A drawer's handle is held by two M4 screws, put in from inside the drawer, 320 mm apart. The drawer front is only 1.2 mm sheet, so something behind it must spread the load. That is this part; 50,000 a year.

A tug on the handle is 300 N outward. Because the fingers pull low down, the two screws together can see up to about 1,500 N.

It is welded to the rear of the front panel. The drawer box joins the same panel with an upright tab at each side, and the clear width between these tabs is 457.6 mm. Keep it within 20 mm of the panel, so that a tray still fits. Screw heads are 7.6 mm in diameter and need room for a hex key. Painted with the drawer.

The tug has to travel from the screws out to the tabs at the sides, so this is a small beam. Each screw is 68.8 mm from the nearer tab: 150 N x 68.8 mm is about 10,300 Nmm. A flat strip would be weak here. A channel 30 mm wide, 14 mm deep and 2 mm thick has roughly 190 mm³, which gives 54 MPa.

The web lies on the panel, where it can be spot welded and where the screw heads bear on 2 mm of steel. The toes point into the drawer and leave the heads open to a key. At 450 mm long, it clears each tab by 3.8 mm.

Two 4.5 mm holes, 320 mm apart, are the only features. With a constant section and 50,000 a year, I punch DC01 strip and roll form it.

The model, in OpenSCAD:

```openscad
// Pull backing.

$fn = 96;

M4_CLEAR = 4.5;
// channel that takes the pull's screws
BACKING_T = 2;
BACKING_W = 30;
BACKING_D = 14;
BACKING_L = 450;
PULL_PITCH = 320;

eps = 0.01;

// Section of a bar, standing on the X axis, with its two lower corners rounded.
module bar_section(width, height, radius) {
    hull() {
        for (side = [-1, 1])
            translate([side * (width / 2 - radius), radius])
                circle(r = radius);
        translate([-width / 2, radius])
            square([width, height - radius]);
    }
}

// Folded U along X with these outside sizes, its back on the XY plane; the inside radius is one thickness.
module channel(width, height, t) {
    rotate([90, 0, 90])
        linear_extrude(height = BACKING_L, center = true)
            difference() {
                bar_section(width, height, 2 * t);
                translate([0, t])
                    bar_section(width - 2 * t, height - t + eps, t);
            }
}

module backing() {
    difference() {
        channel(BACKING_W, BACKING_D, BACKING_T);
        for (side = [-1, 1])
            translate([side * PULL_PITCH / 2, 0, -eps])
                cylinder(d = M4_CLEAR, h = BACKING_T + 2 * eps);
    }
}

backing();
```
